The gas nozzle of a welding torch is unscrewed often for cleaning. Give it a lasting thread at the end of the torch's outer tube.

All positions count back from the wire tip. The outer tube is stainless, Ø21, and ends at 96. Inside it an insulating sleeve, Ø17.8, runs on to 88. A PTFE insulator fills the middle: Ø17.8 down to 86, then Ø13.9 to 64. The nozzle is Ø22 outside and has an M18×1 thread inside; its rear face comes to rest at 84. Beyond the nozzle nothing should be thicker than 26 mm, or it catches in corners.

In a crash, 30 N acts sideways on the nozzle at 20. It gets hot, and spatter flies. 800 torches a year.

I turn the seat from C360 brass bar. It cuts a clean thread, doesn't gall against a copper nozzle and carries heat back to the tube. Nickel plating protects the outside.

The rear is a Ø24 skirt with a 1.4 mm wall, 19 mm long over the tube. It is crimped there, which joins brass to thin stainless without heat near the sleeve. C360 isn't ductile, so the crimp must stay shallow. The skirt's bore is Ø21.2, because Ø21.0, the same as the tube, would leave no play to slide it on. The crimp first closes this 0.1 mm a side.

In front, M18×1 runs from 66 to 82. A relief groove behind it lets the nozzle come right up to the Ø22 shoulder at 84. The bore steps from 18 to 14 mm at 86, round sleeve and insulator.

The groove is the weakest section, Ø16.6 outside and 14 inside. The crash load bends it with 30 × 64 = 1,920 N mm over 222 mm³, which is 9 MPa.

CAD program (CadQuery, mm):

```python
"""Nozzle seat."""

import cadquery as cq

NECK_TUBE = (16, 2.5)
NECK_END = 92
SLEEVE = (NECK_TUBE[0] + 1.8, 0.9)
JACKET = (21, 1.5)
JACKET_END = NECK_END + 4
THREADS_FROM = 66
SEAT_END = 115
SKIRT_BORE = JACKET[0] + 0.2  # slides onto the jacket, and is then crimped
NOZZLE_THREAD = (18, 84)  # diameter, mouth; the nozzle screws onto a brass seat on the jacket
SEAT_RELIEF, SEAT_BORE, SEAT_STEP = (16.6, NOZZLE_THREAD[1] - 2, NOZZLE_THREAD[1]), 14, 86  # diameter, from, to
NOZZLE_SEAT = [  # diameter, level
    (NOZZLE_THREAD[0], THREADS_FROM),
    (NOZZLE_THREAD[0], SEAT_RELIEF[1]),
    (SEAT_RELIEF[0], SEAT_RELIEF[1]),
    (SEAT_RELIEF[0], SEAT_RELIEF[2]),
    (22, NOZZLE_THREAD[1]),
    (22, JACKET_END - 2),
    (24, JACKET_END - 2),
    (24, SEAT_END),
    (SKIRT_BORE, SEAT_END),
    (SKIRT_BORE, JACKET_END),
    (SLEEVE[0] + 0.2, JACKET_END),
    (SLEEVE[0] + 0.2, SEAT_STEP),
    (SEAT_BORE, SEAT_STEP),
    (SEAT_BORE, THREADS_FROM),
]

result = (
    cq.Workplane("XZ")
    .polyline([(d / 2, z) for d, z in NOZZLE_SEAT])
    .close()
    .revolve(360, (0, 0), (0, 1))
    .faces("<Z").edges(cq.selectors.RadiusNthSelector(-1)).chamfer(0.6)
    .faces(">Z").edges(cq.selectors.RadiusNthSelector(-1)).chamfer(0.5)
    .faces(">Z").edges(cq.selectors.RadiusNthSelector(0)).chamfer(0.3)
)
```
